A tracked teaching robot has a cab with a sloping front. This part closes the upper part of that slope, ties the two side plates together at the top and lets a camera look out.
- Side plates: 1.5 mm thick, inner faces 99 mm apart. Their front edges slope at 35° from upright and run about 65 mm down from the roof line.
- An upright front plate with lamps and a grille stands between the side plates, its top edge 40.5 mm below the roof line. The slope stays open in front of it, so this part ends above that edge.
- Each edge has two notches, 10.3 mm long and 1.5 mm deep, centred 10 and 30 mm down the slope from the part's top edge.
- A camera inside, with a lens up to 15 mm across, may sit left or right of the middle.
- Sensor brackets fasten with M3 screws and need sideways adjustment.
- People will lift the loaded robot by this part: 23 N.
- Yearly quantity: 300. Dry use, wiped with disinfectant.

Lifting by the cab sets the strength here. The thinnest bar lies between the two accessory slots, 2.8 mm wide and 41 mm long. With its ends held and 23 N at its middle, across its thin direction, it sees (23 x 41 / 8) / (2.8 x 1.5² / 6) = 112 MPa. Stainless 304 yields at about 205 MPa, so 1.5 mm sheet is enough.

The part is flat, laser cut and tumbled. Its body is 99 mm wide and 48 mm long. Four tabs, 10 mm long, fill the side plates' notches and finish flush outside, where they are tacked.

Two windows about 40 x 25 mm give a 15 mm lens a clear view on either side of the middle. A bar of 6.4 mm between them ties the top edge to the lower part. Below the windows, two slots 41 x 3.2 mm let sensor brackets slide sideways on M3 screws.

The part in CadQuery (millimetres):

```python
"""Windscreen. Its top edge lies on y = 0, its outer face on top."""

import cadquery as cq

SHEET = 1.5
HULL_X = 51  # outside of each side plate
WALL_X = HULL_X - SHEET  # its inside
TAB_L = 10
M3_HOLE = 3.2  # accessory holes and slots, for M3 screws
SCREEN_L = 48
SCREEN_TABS = [10, 30]  # middles, down the slope
SCREEN_WINDOW = [(6.2, -3), (40.5, -3), (43.5, -6), (43.5, -25), (40.5, -28), (12.2, -28), (3.2, -19.5), (3.2, -6)]
SCREEN_SLOTS, SCREEN_SLOT_L = [37.5, 43.5], 41


window = (
    cq.Workplane("XY")
    .polyline(SCREEN_WINDOW)
    .close()
    .extrude(SHEET)
    # the two corners of the long slant
    .edges("|Z")
    .edges(cq.selectors.BoxSelector((3, -29, 0), (13, -19, SHEET)))
    .fillet(4)
    # all the other corners
    .edges("|Z")
    .filter(lambda e: e.Center().x > 20 or e.Center().y > -10)
    .fillet(1)
)

screen = (
    cq.Workplane("XY")
    .moveTo(0, -SCREEN_L / 2)
    .rect(2 * WALL_X, SCREEN_L)
    .extrude(SHEET)
    .pushPoints([(0, -s) for s in SCREEN_TABS])
    .rect(2 * HULL_X, TAB_L)
    .extrude(SHEET)
    .cut(window)
    .cut(window.mirror("YZ"))
    .pushPoints([(0, -s) for s in SCREEN_SLOTS])
    .slot2D(SCREEN_SLOT_L, M3_HOLE)
    .cutThruAll()
)

result = screen
```
